Two 6 mm leads leave a servo motor forward under this cover, which must clamp their seal and hold them. From the middle of its four M3 screws (13 mm apart along the leads, 28 across) on a flat metal pad, the leads run 5.7 mm high and 9 mm apart. Each wears a crimped sleeve, 7.6 mm square and 4 mm long, centred 4.3 mm forward. Behind the sleeves the leads' cores turn down through a window in the pad, 12 mm along the leads and 18 across, centred 3 mm rearward, and need room above it. A 1 mm rubber gasket lies on the pad and must end 0.8 mm thick; on it, centred 10.6 mm forward, stands a rubber block 4 mm long and 20 mm wide, its top 10.7 mm above the pad, that has to be squeezed round the leads. A person may lift the 3 kg motor by one lead, or push or twist it. The pad is 37 mm wide, and 17.5 mm of height is free above it. Make 20,000 a year, for IP65 and 100 °C.

Glass-filled nylon, injection moulded, gives the ribs, rooms and screw seats in one shot. Every room opens downward and the screw-head holes open upward, so the mould needs no slides.

The rubber block's room is 19.6 mm wide and its roof lies 10.3 mm above the pad, so the block is pressed by 0.4 mm both ways. The room is 5.6 mm long to take the bulge. Behind it each sleeve sits in its own pocket between two 1.3 mm ribs. The ribs' arches are 6.3 mm wide, so about 17 mm² of sleeve bears on one: 30 N / 17 mm² = 1.8 MPa. The pocket's side walls stop twist.

Round stops, 5.2 mm across, reach 0.8 mm below the cover and land on the pad, so tightening the screws can't crush the gasket further. The front slopes down to two horns beside the leads. That slope leaves one corner over the block's room only 0.47 mm thick, which needs a pull test.

CAD program (CadQuery, mm):

```python
"""Outlet cover: X forward from the middle of the four screws, Z up from the cover's underside, 0.8 above the pad."""

from math import radians, tan
import cadquery as cq

CLEAR_M3 = 3.4
PAD_W = 37
OUTLET_SCREWS = (13, 28)  # along the leads, across them
WINDOW_X = -3
COVER_REAR, COVER_BROW, COVER_MOUTH, COVER_NOSE = -11, 12.5, 15, 18
COVER_H, COVER_SIDE_H, COVER_NOSE_H, COVER_BAND_W = 11.5, 9, 3.5, 19
COVER_WALL, COVER_DRAFT = 1.6, 1.5
COVER_HEAD_D, COVER_GRIP = 6, 5.5
COVER_STOP_D, COVER_CORE_H = 5.2, 7.9
TUNNEL_W, TUNNEL_H, TUNNEL_DRAFT, COVER_RIB = 19.6, 9.5, 0.6, 1.3
GASKET_SQUEEZED = 0.8
GROMMET_ROOM = 5.6
GROMMET_X = COVER_MOUTH - COVER_WALL - GROMMET_ROOM / 2
SLEEVE_W = 7.6
SLEEVE_L = 4
SLEEVE_PLAY = 0.35
SLEEVE_X = GROMMET_X - GROMMET_ROOM / 2 - COVER_RIB - (SLEEVE_L + SLEEVE_PLAY) / 2
SHEATH_END_X = SLEEVE_X - SLEEVE_L / 2
LEAD_PITCH = 9
LEAD_H = 5.7
ARCH_W = 6.3


def lean(height, angle):
    """How far a face with this draft moves over a height."""
    return abs(height) * tan(radians(angle))


def drafted(length, width, radius, height, angle):
    """A rounded rectangle drawn out by a height, with sides that lean in by a draft angle."""
    outline = cq.Sketch().rect(length, width).vertices().fillet(radius)
    return cq.Workplane("XY").placeSketch(outline).extrude(height, taper=angle)


def outlet_outline():
    """The cover's footprint: two horns guide the leads out of the mouth."""
    corner, horn = 2.5, 1.5
    half_w, half_mouth = PAD_W / 2, TUNNEL_W / 2 + COVER_WALL
    return (
        cq.Workplane("XY")
        .moveTo(COVER_MOUTH, horn - half_mouth)
        .lineTo(COVER_MOUTH, half_mouth - horn)
        .tangentArcPoint((horn, horn))
        .tangentArcPoint((horn, horn))
        .lineTo(COVER_NOSE, half_w - corner)
        .tangentArcPoint((-corner, corner))
        .lineTo(COVER_REAR + corner, half_w)
        .tangentArcPoint((-corner, -corner))
        .lineTo(COVER_REAR, corner - half_w)
        .tangentArcPoint((corner, -corner))
        .lineTo(COVER_NOSE - corner, -half_w)
        .tangentArcPoint((corner, corner))
        .lineTo(COVER_NOSE, -half_mouth - horn)
        .tangentArcPoint((-horn, horn))
        .tangentArcPoint((-horn, horn))
        .close()
    )


def cover_rooms():
    """The rooms of the cores, the two sleeves and the grommet; what stands between them are the ribs."""
    rear, rib = COVER_REAR + COVER_WALL, SHEATH_END_X - SLEEVE_PLAY / 2 - COVER_RIB
    sleeve = drafted(SLEEVE_L + SLEEVE_PLAY, SLEEVE_W + SLEEVE_PLAY, 0.3, TUNNEL_H, TUNNEL_DRAFT)
    return [
        drafted(rib - rear, TUNNEL_W, 1.5, TUNNEL_H, TUNNEL_DRAFT).translate(((rear + rib) / 2, 0, 0)),
        sleeve.translate((SLEEVE_X, -LEAD_PITCH / 2, 0)),
        sleeve.translate((SLEEVE_X, LEAD_PITCH / 2, 0)),
        drafted(GROMMET_ROOM, TUNNEL_W, 0.6, TUNNEL_H, TUNNEL_DRAFT).translate((GROMMET_X, 0, 0)),
    ]


def lead_arches():
    """The leads' way through both ribs and the front wall, open downward."""
    top = LEAD_H - GASKET_SQUEEZED
    foot = ARCH_W / 2 + lean(top, TUNNEL_DRAFT)
    arch = (
        cq.Workplane("YZ")
        .workplane(offset=WINDOW_X)
        .moveTo(-foot, 0)
        .lineTo(foot, 0)
        .lineTo(ARCH_W / 2, top)
        .threePointArc((0, top + ARCH_W / 2), (-ARCH_W / 2, top))
        .close()
        .extrude(COVER_NOSE - WINDOW_X)
    )
    return [arch.translate((0, y, 0)) for y in (-LEAD_PITCH / 2, LEAD_PITCH / 2)]


def at_screws(r1, r2, height, z):
    """An upright cone at each of the four screws, from z up."""
    cone = cq.Solid.makeCone(r1, r2, height, cq.Vector(0, 0, z))
    return cq.Workplane("XY").rarray(*OUTLET_SCREWS, 2, 2).eachpoint(lambda loc: cone.moved(loc))


BROW = cq.Plane(
    origin=(COVER_BROW, 0, COVER_H),
    xDir=(0, 1, 0),
    normal=(COVER_H - COVER_NOSE_H, 0, COVER_NOSE - COVER_BROW),
)

side = OUTLET_SCREWS[1] / 2
cover = outlet_outline().extrude(COVER_H, taper=COVER_DRAFT)

# The shoulders fall from a flat band to both sides, and the brow falls to the nose
for way in (1, -1):
    shoulder = (
        cq.Workplane("YZ")
        .polyline([(way * COVER_BAND_W / 2, COVER_H), (way * PAD_W / 2, COVER_SIDE_H), (way * PAD_W / 2, COVER_H)])
        .close()
        .extrude(COVER_NOSE, both=True)
    )
    cover = cover.cut(shoulder)
cover = cover.cut(cq.Workplane(BROW).rect(2 * PAD_W, 2 * PAD_W).extrude(PAD_W))

for room in cover_rooms() + lead_arches():
    cover = cover.cut(room)

# Hollows between the screws, with a flat roof, and ahead of them, where the roof follows the brow
under_brow = cq.Workplane(BROW).workplane(offset=-COVER_WALL).rect(2 * PAD_W, 2 * PAD_W).extrude(PAD_W)
middle_core = drafted(OUTLET_SCREWS[0] - COVER_HEAD_D - 2 * 1.2, 5, 1, COVER_CORE_H, COVER_DRAFT)
front_core = drafted(4, 5, 1, COVER_CORE_H, COVER_DRAFT)
for y in (-side, side):
    cover = cover.cut(middle_core.translate((0, y, 0)))
    cover = cover.cut(front_core.translate((COVER_BROW + 0.3, y, 0)).cut(under_brow))

# The screws draw these stops down on the pad, which sets the gasket's squeeze
cover = cover.union(
    at_screws(COVER_STOP_D / 2 - lean(GASKET_SQUEEZED, COVER_DRAFT), COVER_STOP_D / 2, GASKET_SQUEEZED, -GASKET_SQUEEZED)
)
cover = cover.cut(
    at_screws(CLEAR_M3 / 2 + lean(COVER_GRIP, 1), CLEAR_M3 / 2, COVER_GRIP + GASKET_SQUEEZED, -GASKET_SQUEEZED)
)
cover = cover.cut(
    at_screws(COVER_HEAD_D / 2 - lean(COVER_H - COVER_GRIP, 1), COVER_HEAD_D / 2, COVER_H - COVER_GRIP, COVER_GRIP)
)

result = cover
```
